Each corner of a 28 g toy quadcopter needs a piece that stands it on the floor, closes the motor in from below and keeps the rotor off walls. Owners replace it without tools.

Datum: motor axis, x outward along the arm, floor z = 0.

- Fits from below over a round sleeve: 7.5 mm diameter at its lower end, z 6.4, widening to 7.7 at z 17.2.
- An arm 4.2 mm wide joins the sleeve on the −x side, underside at z 11.2. Above it a key reaches radius 4.7, leaning in to 4.4 at its top, and widens to 4.3 mm at z 17.2, then narrows to 3.0 mm up to z 19.6.
- The 6 mm motor ends at z 6.4 and must not drop. Two 0.5 mm leads leave there, dip to z 4.5 and rise on the −x side at radius 3.4.
- Rotor: 31.6 mm diameter, top at z 26.1. Keep it 5 mm from the floor when inverted, and from flat walls at 45° to x.
- Reach at most 29 mm in those 45° directions; height 40 mm.
- Load: 2.7 N vertically on the outer end.
- 800,000 a year.

PA6 suits a piece that must snap, bend and take knocks, and moulding makes foot, cup and bumper in one. The cup's shell, about 0.6 mm thick beside the key, sits on the sleeve's taper with 0.02 mm play. A slot takes arm and key, and two 0.6 mm barbs close over the key's shoulders. Their sloped backs let a firm pull release them. Four ledges stop the motor after 0.1 mm, and a duct on the arm side gives the leads room to turn.

The stalk climbs outward to an 18.4 mm crossbar whose top is at z 36.9, 10.8 mm above the rotor. At 45° its ends reach 28.6 mm against the rotor's 15.8.

In vertical bending the weakest section is near radius 7.8, where the web is 1.2 × 3.3 mm: 2.7 N × 26 mm / 2.2 mm³ = 32 MPa. That is not far below damp nylon's yield. Side ribs add some margin, and a harder fall may break the piece.

The model, in FreeCAD:

```python
"""Guard."""

import math
import FreeCAD as App
import Part
from FreeCAD import Vector

SPLIT_Z = 11.2  # underside of the arm, where the shell's slot begins
DRAFT = 1
ARM_SECTION = [(2.1, SPLIT_Z), (2.05, 12.5), (1.75, 12.8), (1.7, 13.8), (1.4, 14.1)]
POD_D = 9.1
SHELL_D = 9
POD_TOP = 22
COLLAR_Z = 19.6
LIP = 0.6
CUP_BORE, LEDGE_BORE, LEDGE_W, LEDGE_PLAY = 6.6, 4.8, 0.8, 0.1  # four ledges in the guard's cup stop the motor downward
SLEEVE_D = 7.7
SLEEVE_TAPER = 0.5
SLEEVE_PLAY = 0.02
KEY_PLAY = 0.05
CATCH_Z, BARB, BARB_LAND, BARB_BACK = 17.2, 0.6, 0.4, 30  # the slot's two barbs close over the key's sloped shoulders, and a firm pull takes the guard off
FOOT_D, FOOT_SHIFT, FOOT_H, FOOT_WALL, FOOT_ROUND = 5.2, -0.7, 4.8, 1.0, 0.4
DUCT_W, DUCT_R, DUCT_Z, DUCT_WALL, DUCT_ROUND = 2.9, 4.75, 3.2, 0.7, 0.6
LEAD_IN = 0.3
STALK_T, NECK_BLEND = 1.2, 0.6  # as thick at the tip as at the root
STALK_ROOT_R = 4
STALK_UNDER = [(STALK_ROOT_R, 6.5), (13, 8.5), (30.4, 21.8), (34.5, 30.2), (34.5, 36)]
STALK_OVER = [(33, 36), (33, 30.2), (29.1, 23.2), (16.3, 15.3), (15.6, 15.7), (15.2, 14.7), (7.3, 10.4), (6.8, 12.3), (4.3, 19.1), (STALK_ROOT_R, 19.1)]
STALK_BLENDS = [(STALK_OVER[1], 2), (STALK_OVER[2], 2), (STALK_OVER[6], 0.6), (STALK_UNDER[2], 2), (STALK_UNDER[3], 2)]
RIB = [(3.5, 7.4, 2.8), (12.6, 9.6, 2.4), (27, 20.5, 1.5)]  # radius, height, width
RIB_H, RIB_EDGE_H = 1.6, 0.9
BAR_Z, BAR_H, BAR_END_H, BAR_W = 36.2, 1.3, 1.05, 1.5
BAR_HALF, BAR_MIDDLE, BAR_SWEEP = 9.2, 1, 3.2
MOTOR_L = 15
MOTOR_Z = POD_TOP - LIP - MOTOR_L
LEDGE_Z = MOTOR_Z - LEDGE_PLAY
ORIGIN, UP = Vector(0, 0, 0), Vector(0, 0, 1)


def lean(height, angle=DRAFT):
    return height * math.tan(math.radians(angle))


def both_sides(half):
    """A closed outline from its half on the +x side."""
    return [*half, *[(-x, y) for x, y in reversed(half)]]


def polygon(points):
    """A flat face with the given corners."""
    return Part.Face(Part.makePolygon([*points, points[0]]))


def hull(points):
    """The convex solid around a set of points."""
    points = [Vector(*p) for p in points]
    faces, seen = [], set()
    for i, a in enumerate(points):
        for j, b in enumerate(points[:i]):
            for c in points[:j]:
                normal = (b - a).cross(c - a)
                if normal.Length < 1e-6:
                    continue
                normal.normalize()
                heights = [(p - a).dot(normal) for p in points]
                if max(heights) > 1e-6 and min(heights) < -1e-6:
                    continue
                flat = tuple(k for k, h in enumerate(heights) if abs(h) < 1e-6)
                if flat in seen:
                    continue
                seen.add(flat)
                corners = [points[k] for k in flat]
                centre = Vector(0, 0, 0)
                for p in corners:
                    centre = centre + p * (1 / len(corners))
                u = corners[0] - centre
                u.normalize()
                v = normal.cross(u)
                corners.sort(key=lambda p: math.atan2((p - centre).dot(v), (p - centre).dot(u)))
                faces.append(polygon(corners))
    shell = Part.makeShell(faces)
    shell.sewShape()
    return Part.Solid(shell)


def faceted(low, z0, high, z1):
    """A convex solid between two half outlines."""
    return hull([(x, y, z) for half, z in ((low, z0), (high, z1)) for x, y in both_sides(half)])


def turned(profile):
    """A profile of radii and heights turned about z, with its seam on the slot's side."""
    return polygon([Vector(-r, 0, z) for r, z in profile]).revolve(ORIGIN, UP, 360)


def round_loft(r0, centre0, r1, centre1):
    """A solid between two level circles."""
    return Part.makeLoft([Part.Wire(Part.makeCircle(r0, centre0)), Part.Wire(Part.makeCircle(r1, centre1))], True)


def sleeve_r(z):
    """The radius of the taper that the guard sits on."""
    return SLEEVE_D / 2 - lean(CATCH_Z - z, SLEEVE_TAPER)


def key_half(z):
    return ARM_SECTION[0][0] + lean(z - SPLIT_Z, SLEEVE_TAPER)


def cup_room():
    """The seat for the frame's sleeve, the ledges under the motor, the hollow foot and the wire duct."""
    duct, mouth = DUCT_R - DUCT_WALL, sleeve_r(COLLAR_Z) + SLEEVE_PLAY
    room = round_loft(FOOT_D / 2 - 0.8, Vector(FOOT_SHIFT * (1 - FOOT_WALL / FOOT_H), 0, FOOT_WALL), CUP_BORE / 2, Vector(0, 0, FOOT_H - 1))
    bore = Part.makeCone(CUP_BORE / 2, CUP_BORE / 2 + 0.05, LEDGE_Z - FOOT_H + 1, Vector(0, 0, FOOT_H - 1))
    room = room.fuse(bore.rotated(ORIGIN, UP, 45))  # seam under a ledge
    room = room.fuse(turned([(0, LEDGE_Z), (sleeve_r(LEDGE_Z) + SLEEVE_PLAY, LEDGE_Z), (mouth, COLLAR_Z - LEAD_IN), (mouth + 0.1, COLLAR_Z), (0, COLLAR_Z)]))
    ledge = hull([(r, side * (LEDGE_W / 2 + lean(LEDGE_Z - z)), z) for z in (FOOT_WALL, LEDGE_Z) for r in (LEDGE_BORE / 2 - lean(LEDGE_Z - z), POD_D / 2) for side in (1, -1)])
    for angle in (45, 135, 225, 315):
        room = room.cut(ledge.rotated(ORIGIN, UP, angle))
    half = DUCT_W / 2 - DUCT_WALL
    room = room.fuse(faceted([(half - 0.08, 0), (half - 0.08, duct - 0.1)], DUCT_Z + DUCT_WALL, [(half, 0), (half, duct)], SPLIT_Z).rotated(ORIGIN, UP, 90))
    room = room.fuse(faceted([(half - 0.1, 0), (half - 0.1, duct - 0.1)], SPLIT_Z - 2 * LEAD_IN, [(half - 0.1, 0), (half - 0.1, duct + 0.2)], SPLIT_Z).rotated(ORIGIN, UP, 90))  # eases the leads' bend
    return room.removeSplitter()


def shell_slot(reach=POD_D):
    """The slot that takes the arm and its key. Ramps spread the shell, and its barbs close over the key's shoulders."""
    catch, barb, mouth = CATCH_Z + KEY_PLAY, key_half(CATCH_Z) - BARB, key_half(COLLAR_Z) + 0.2
    crest = catch + lean(BARB + KEY_PLAY, BARB_BACK)
    half = [(key_half(SPLIT_Z) + KEY_PLAY, SPLIT_Z), (key_half(catch) + KEY_PLAY, catch), (barb, crest), (barb, crest + BARB_LAND), (mouth, COLLAR_Z)]
    return polygon([Vector(0, y, z) for y, z in both_sides(half)]).extrude(Vector(-reach, 0, 0))


duct = Part.makeBox(DUCT_R, DUCT_W, SPLIT_Z - DUCT_Z, Vector(-DUCT_R, -DUCT_W / 2, DUCT_Z))
duct = duct.makeFillet(DUCT_ROUND + 0.1, [e for e in duct.Edges if e.BoundBox.ZLength > 1])
duct = duct.makeFillet(DUCT_ROUND, [e for e in duct.Edges if e.BoundBox.ZMax < DUCT_Z + 0.1])

# foot
guard = round_loft(FOOT_D / 2, Vector(FOOT_SHIFT, 0, 0), POD_D / 2, Vector(0, 0, FOOT_H))
guard = guard.makeFillet(FOOT_ROUND, [e for e in guard.Edges if e.BoundBox.ZMax < 0.1])

pieces = [turned([(0, FOOT_H), (POD_D / 2, FOOT_H), (POD_D / 2, SPLIT_Z), (SHELL_D / 2, SPLIT_Z), (SHELL_D / 2, COLLAR_Z - LEAD_IN), (SHELL_D / 2 - 0.1, COLLAR_Z), (0, COLLAR_Z)])]  # cup and shell
pieces.append(duct)

stalk = polygon([Vector(x, -STALK_T / 2, z) for x, z in STALK_UNDER + STALK_OVER]).extrude(Vector(0, STALK_T, 0))
for (x, z), radius in STALK_BLENDS:
    stalk = stalk.makeFillet(radius, [e for e in stalk.Edges if (e.CenterOfMass - Vector(x, 0, z)).Length < 0.01])
pieces.append(stalk)

for start, end in zip(RIB, RIB[1:]):
    pieces.append(hull([(r, side * y, z + up * h / 2) for r, z, w in (start, end) for y, h in ((0.3, RIB_H), (w / 2, RIB_EDGE_H)) for side in (1, -1) for up in (1, -1)]))

tip = STALK_UNDER[-1][0]
bar = [(-BAR_HALF, BAR_SWEEP, BAR_END_H), (-BAR_MIDDLE, 0, BAR_H), (BAR_MIDDLE, 0, BAR_H), (BAR_HALF, BAR_SWEEP, BAR_END_H)]
for start, end in zip(bar, bar[1:]):
    pieces.append(hull([(tip - back - x, y, BAR_Z + up * h / 2) for y, back, h in (start, end) for x in (0, BAR_W) for up in (1, -1)]))

# blends from the stalk into the crossbar
neck_half, neck_z = STALK_T / 2 + NECK_BLEND, BAR_Z - BAR_H / 2 - NECK_BLEND
neck = Part.makeBox(BAR_W - 0.1, 2 * neck_half, NECK_BLEND + BAR_H / 2, Vector(tip - BAR_W, -neck_half, neck_z))
for side in (1, -1):
    neck = neck.cut(Part.makeCylinder(NECK_BLEND, BAR_W - 0.1, Vector(tip - BAR_W, side * neck_half, neck_z), Vector(1, 0, 0)))
pieces.append(neck)

for piece in pieces:
    guard = guard.fuse(piece).removeSplitter()
guard = guard.cut(cup_room()).cut(shell_slot())

result = guard.removeSplitter()
Part.show(result)
```
